We need a removable cover for the control compartment under a robot cabin, 20 a year. One person must be able to take it off. Sizes are from the floor and the cabin's centreline.

The cabin is 1,330 mm wide. The cover lies on the front of two posts, centred 642.5 mm either side, a bottom rail from 70 to 115, and a beam that starts at 800. Posts and rail have slots for M6 nuts on their centrelines; the beam's front is plain.

It carries an emergency stop with an M22 thread at 400 right, 740 up; an M20 cable gland at 400 left, 200 up; and a pendant holster with two M6 threads at 400 left, 610 and 720 up. The pendant weighs 0.65 kg. Nothing behind may be touched or seen with the cover on. Rooms are 5 to 35 °C.

The cover is a flat sheet: 3 mm aluminium, laser-cut with all its holes in one set-up, then deburred. At 1,330 x 740 mm it weighs about 8 kg, so one person can lift it.

It reaches from 70 to 810 mm, so it covers the bottom rail and laps the upper beam by 10 mm. Six 6.6 mm holes fall on the posts' slots and two on the bottom rail's. The upper edge has no screws, as the beam has no slot there. The stop gets a 22.3 mm hole, the gland 20.5 mm, the holster two more of 6.6 mm, and an earth screw one. M6 x 16 screws suit the slots and M6 x 12 the holster; longer ones could bottom before they clamp the sheet.

Heat rules out a plastic sheet. 6 mm ABS would weigh about 6 kg and need no earth, but it outgrows the posts' aluminium by about 0.09 mm per kelvin between the outer screws, and the holes give 0.6 mm. Beyond some 7 K the screws stop such a sheet and it bows. Fitted at 20 °C and warmed to 35 °C, it is 0.75 mm too long between them, and that throws the middle of the free upper edge some 20 mm off the beam. The compartment can then be seen and touched. An aluminium sheet grows with the posts, so warm rooms don't lift its edge.

A metal cover must not become live if a lead comes loose behind it. So a 4 mm² earth wire runs to the frame from an M6 screw of its own, 300 left and 200 up, with a toothed washer against the sheet. The wire is long enough to set the cover down in front of the cabin. The frame's designer is asked for an M6 earth screw to take its other end, on bare metal and joined to the mains earth.

The part in OpenSCAD (millimetres):

```openscad
// Front plinth panel, lying on its back: x runs right from the cabin's centreline, y up from 457.5 mm above the floor, z outwards.

$fn = 96;

CLEAR_M6 = 6.6;
P = 45;  // profile with 8 mm slots and M8 cores, anodised as sold
INSIDE_X = 620;
OUTSIDE_X = INSIDE_X + P;
WALL_X = INSIDE_X + P / 2;
BASE_RAIL = 115;
TABLE = 900;
TABLE_THICK = 10;
BEAM_TOP = TABLE - TABLE_THICK;
PANEL = 3;  // aluminium sheet, which grows with the posts
GLAND_HOLE = 20.5;
HATCH_LAP = 10;  // the front of the plinth unscrews, for the controllers
HATCH_SCREWS = [
    for (side = [-1, 1], z = [200, 480, 760]) [side * WALL_X, z],
    for (side = [-1, 1]) [side * 220, BASE_RAIL - P / 2]
];
// stop and pendant: across from the centreline, up from the floor
SECOND_STOP_AT = [400, 740];
ENABLING_GRIP_AT = [-400, 700];
GRIP_GLAND_Z = 200;
HOLSTER_SCREWS = [-90, 20];
EARTH_AT = [-300, 200];  // the earth wire has a screw of its own

PLINTH = BEAM_TOP - 2 * P - BASE_RAIL;
PLINTH_Z = BASE_RAIL + PLINTH / 2;

module rounded_rectangle(size, r) {
    offset(r = r)
        square([size.x - 2 * r, size.y - 2 * r], center = true);
}

module drilled(places, d) {
    for (p = places)
        translate(p)
            circle(d = d);
}

holster = [for (z = HOLSTER_SCREWS) [ENABLING_GRIP_AT.x, ENABLING_GRIP_AT.y + z]];

linear_extrude(PANEL)
    difference() {
        translate([0, (HATCH_LAP - P) / 2])
            rounded_rectangle([2 * OUTSIDE_X, PLINTH + P + HATCH_LAP], 3);

        translate([0, -PLINTH_Z]) {
            drilled([SECOND_STOP_AT], 22.3);  // IEC 60947-5-1
            drilled([[ENABLING_GRIP_AT.x, GRIP_GLAND_Z]], GLAND_HOLE);
            drilled(concat(HATCH_SCREWS, holster, [EARTH_AT]), CLEAR_M6);
        }
    }
```
